When our air cylinder reaches the end of its outward stroke, a steel stop nut arrives at the cylinder's end. Design the cushion between them, fixed to the nut.

The nut is 32 mm across. Its face is the datum. Behind it lies a 20 mm bore, with a groove 21 mm wide from 3 to 5 mm deep. A 15.97 mm rod passes through the middle.

The cylinder offers a rim between 26.6 and 30.9 mm across. Inside that rim a rod seal's wiper lies 2.5 mm down and must not be touched.

Steady load is 1,056 N. At some settings nothing else slows a 5 kg gate arriving at 0.5 m/s. The part must stay on while the nut is turned, and be replaceable by hand. 20,000 a year.

Repeated blows on a narrow rim call for a tough elastomer: TPU of 95 Shore A, injection moulded.

The pad is 7 mm thick and 31.5 mm across, just inside the nut's edge. It meets the rim on about 169 mm², so the steady load presses with 1,056 / 169 = 6.2 MPa. Its middle bulges into the rim under a blow, by an estimated 1.4 mm against the 2.5 mm available. That is to be tested.

A 5 mm spigot enters the nut's bore. Its barb is 21 mm across and snaps into the groove; the tip tapers to 19.5 mm to start it. The hole is 16.4 mm at its narrowest and clears the rod. The mould needs slides under the barb.

The model, in build123d:

```python
"""Bumper. z = 0 bears on the stop nut; the barb on the spigot snaps into its groove."""

import math
from build123d import *

BREAK = 0.5
STOP_BORE = 20
BUMPER_D, BUMPER_ID, BUMPER_L, BUMPER_R = 31.5, 16.4, 7, 0.5  # its hardness, 95 Shore A
BUMPER_SPIGOT_L, BARB_Z = 5, 3.1
BARB_GROOVE = (STOP_BORE + 1, 2, 4)  # diameter, width, middle
DRAFT = 0.5  # of the mouldings


def slope(degrees):
    return math.tan(math.radians(degrees))


def section(*points):
    """Half section through the z axis, from (diameter, z) points."""
    with BuildSketch(Plane.XZ) as half:
        Polygon(*[(d / 2, z) for d, z in points], align=None)
    return half.sketch


lean = 2 * slope(DRAFT)
with BuildPart() as bumper:
    revolve(section((BUMPER_ID + lean * (BUMPER_L + BUMPER_SPIGOT_L), -BUMPER_L), (BUMPER_D - lean * BUMPER_L, -BUMPER_L), (BUMPER_D, 0),
                    (STOP_BORE, 0), (STOP_BORE - lean * BARB_Z, BARB_Z), (BARB_GROOVE[0], BARB_Z), (BARB_GROOVE[0], BARB_Z + BREAK),
                    (STOP_BORE - BREAK, BUMPER_SPIGOT_L), (BUMPER_ID, BUMPER_SPIGOT_L)))
    fillet(bumper.edges().group_by(Axis.Z)[0].sort_by(SortBy.LENGTH)[-1], BUMPER_R)

result = bumper.part
```
